Two side plates of a model car's upper frame need tying together at the rear, so that a rollover doesn't fold them in. The plates are 1.5 mm stainless sheet and lean outward at 64° to the floor. They can be pierced to suit.

Datum is the midpoint between the two joints. These lie on the plates' outer faces, 65.7 mm to each side and level with each other.

A gearbox stands between the plates. Its highest lug is 14.5 mm right of centre, rises 4.2 mm above the joints' line and reaches 1.7 mm behind it. The motor, further right, stays 3.4 mm below the line. Motor leads pass overhead and may rest on the piece.

In a rollover it takes half the blow on one plate, 75 N pushing inward. The car works in the wet. Quantity: one.

A straight tie between the joints would run into the gearbox lug, so this one is crowned. It is a 4 mm rod of stainless 304, bent once in the middle to a radius of 8 mm. The peak lies 10.7 mm above the ends and 4 mm behind them. Over the lug the rod's underside is then about 2 mm clear.

The crown costs strength, because a push on the ends now bends the rod: the peak lies 11.4 mm off the straight line, and 75 N x 11.4 mm / 6.3 mm³ = 136 MPa. That is below the 205 MPa or so at which 304 yields.

Both ends run right through the plates to their outer faces, where they can be plug-welded from outside. One bend on a hand bender is all the forming it needs.

The part in build123d (millimetres):

```python
"""Rear brace. The midpoint between its joints lies at (0, 222, 127.3); x runs to the car's left, y to the rear and z up."""

from math import cos, radians, sin
from build123d import *

SHEET = 1.52
STAY = 4
STAY_R = 8
FLOOR_Z = 72
FLOOR_HALF = 33
FLARE, FLARE_ANGLE = 29.5, 51
REAR_BRACE_PEAK, REAR_BRACE_END = (0, 226, 138), (222, 35)  # ends on the side plates are (y, s)
SIDE_ANGLE = 64


def polar(radius, angle, centre=(0, 0)):
    return centre[0] + radius * cos(radians(angle)), centre[1] + radius * sin(radians(angle))


def on_flare(s, depth=0.0):
    """(x, z) of the left flare, s up its outside and depth in from there."""
    return polar(depth, FLARE_ANGLE + 90, polar(s, FLARE_ANGLE, (FLOOR_HALF, FLOOR_Z)))


def on_side(y, s, depth=0.0):
    """A point of the left side plate, s up its slope and depth in from its inner face."""
    x, z = polar(SHEET + depth, SIDE_ANGLE + 90, polar(s, SIDE_ANGLE, on_flare(FLARE, SHEET)))
    return x, y, z


def across(half):
    """A symmetric centre line from its left half."""
    return [(-x, y, z) for x, y, z in half[::-1] if x] + list(half)


REAR_BRACE = [REAR_BRACE_PEAK, on_side(*REAR_BRACE_END, -SHEET)]
points = across(REAR_BRACE)
d = STAY
radius = STAY_R

with BuildPart() as rod:
    with BuildLine() as path:
        FilletPolyline(*points, radius=radius) if len(points) > 2 else Line(*points)
    with BuildSketch(Plane(points[0], z_dir=Vector(points[1]) - Vector(points[0]))):
        Circle(d / 2)
    sweep(path=path.wire(), is_frenet=False)

result = rod.part
```
